This axle carries and turns one rear wheel of a toy tank. Measured outward from the inner end of the wheel's hub, it runs in two bushes of 4.15 mm bore, at -32.4 to -27.6 mm and at -5.0 to -0.2 mm. A nylon gear with a 3.9 mm bore must grip it between -27.5 and -22.5 mm. The axle is pushed in from outside, through the outer bush, after the gearbox is closed. The ABS wheel's hub ends at 21.1 mm and is kept on by a washer and an M2.5 screw, so that it can be taken off. Track tension and weight pull with 9.3 N at 20 mm, and the torque peaks at 0.15 N m. Yearly need: 100,000, for dry rooms.

Everything inboard of the wheel must pass a 4.15 mm bush, so the shank is 4 mm throughout and the gear's grip can only be a shallow knurl rolled on it. A smooth shank would hold the gear by friction alone, which fades as nylon creeps. The knurl has 25 straight ridges from -27.3 to -22.7 mm, within the gear's seat. They stand 4.08 mm across, and 4.05 to 4.10 mm is allowed after plating, so that they bite in the 3.9 mm bore and still pass the bush. At 4.05 mm they are only 0.025 mm high and bear on 25 × 4.6 mm × 0.025 mm = 2.9 mm². The peak torque puts 150 N mm / 2 mm = 75 N on them, or 26 MPa, where moist nylon yields at about 40 MPa. Bending at the outer bush is 9.3 N × 20.3 mm = 189 N mm, about 30 MPa in a 4 mm shaft, so plain low-carbon steel is ample.

A flat on the shaft would load the ABS hub on one small face. I put a hexagon there, 5.5 mm across flats and 4 mm long, which spreads 0.15 N m over six. It begins at the hub's end, 0.2 mm from the bush, so it also stops the axle from sliding inward.

At this volume the hexagon is upset and trimmed on wire rather than turned from thicker bar, then zinc plated. The outer end is tapped M2.5, 6.5 mm deep. It stands at 21.3 mm, 0.2 mm beyond the hub, so the washer seats on steel and doesn't squeeze the plastic.

The model, in FreeCAD:

```python
"""Drive axle."""

import math
import FreeCAD as App
import Part
from FreeCAD import Vector

WHEEL_X = 62.0  # inner end of the hub; wheel sizes along z count outward from here
HUB_FACE = 21.1
SHAFT = 4.0
HEX_AF = 5.5
HEX_LONG = 4.0
AXLE_FROM = 29.6
HUB_SCREW = 2.5
KNURL_FROM, KNURL_LONG = -27.3, 4.6  # within the gear's seat
KNURL_D, KNURL_RIDGES = 4.08, 25  # across the crests, 4.05 to 4.10 after plating: it passes the outer bush


def prism(corners, level, height):
    """A closed outline (x, y) at level, extruded upward."""
    points = [Vector(x, y, level) for x, y in corners]
    return Part.Face(Part.makePolygon(points + points[:1])).extrude(Vector(0, 0, height))


def turned(profile):
    """A profile (radius, level) revolved about the z axis."""
    points = [Vector(radius, 0, level) for radius, level in profile]
    face = Part.Face(Part.makePolygon(points + points[:1]))
    return face.revolve(Vector(0, 0, 0), Vector(0, 0, 1), 360)


AXLE_END = HUB_FACE + 0.2  # the washer seats on the steel, and the wheel floats under it
TAP_DEEP, DRILL_DEEP, TAP_DRILL = 6.5, 8.0, 2.05


def shaft_end():
    """The tapped hole for the hub screw."""
    end, tip = AXLE_END, AXLE_END - DRILL_DEEP
    return turned([(0, end + 1), (HUB_SCREW / 2, end + 1), (HUB_SCREW / 2, end - TAP_DEEP), (TAP_DRILL / 2, end - TAP_DEEP),
                   (TAP_DRILL / 2, tip + 0.6), (0, tip)])


r, start = SHAFT / 2, AXLE_FROM - WHEEL_X
axle = turned([(0, start), (r - 0.4, start), (r, start + 0.4), (r, AXLE_END - 0.2), (r - 0.2, AXLE_END), (0, AXLE_END)])

hex_r = HEX_AF / 2 / math.cos(math.pi / 6)
hexagon = prism([(hex_r * math.cos(k * math.pi / 3), hex_r * math.sin(k * math.pi / 3)) for k in range(6)], 0, HEX_LONG)

# The knurl that grips the gear: straight ridges with 90 degree crests
mid = KNURL_D / 2 - 0.1
ridge = prism([(mid + 0.1, 0), (mid, 0.1), (mid - 0.1, 0), (mid, -0.1)], KNURL_FROM, KNURL_LONG)
ridges = [ridge.rotated(Vector(0, 0, 0), Vector(0, 0, 1), k * 360 / KNURL_RIDGES) for k in range(KNURL_RIDGES)]

axle = axle.multiFuse([hexagon] + ridges).removeSplitter()
axle = axle.cut(shaft_end()).removeSplitter()

result = axle
Part.show(result)
```
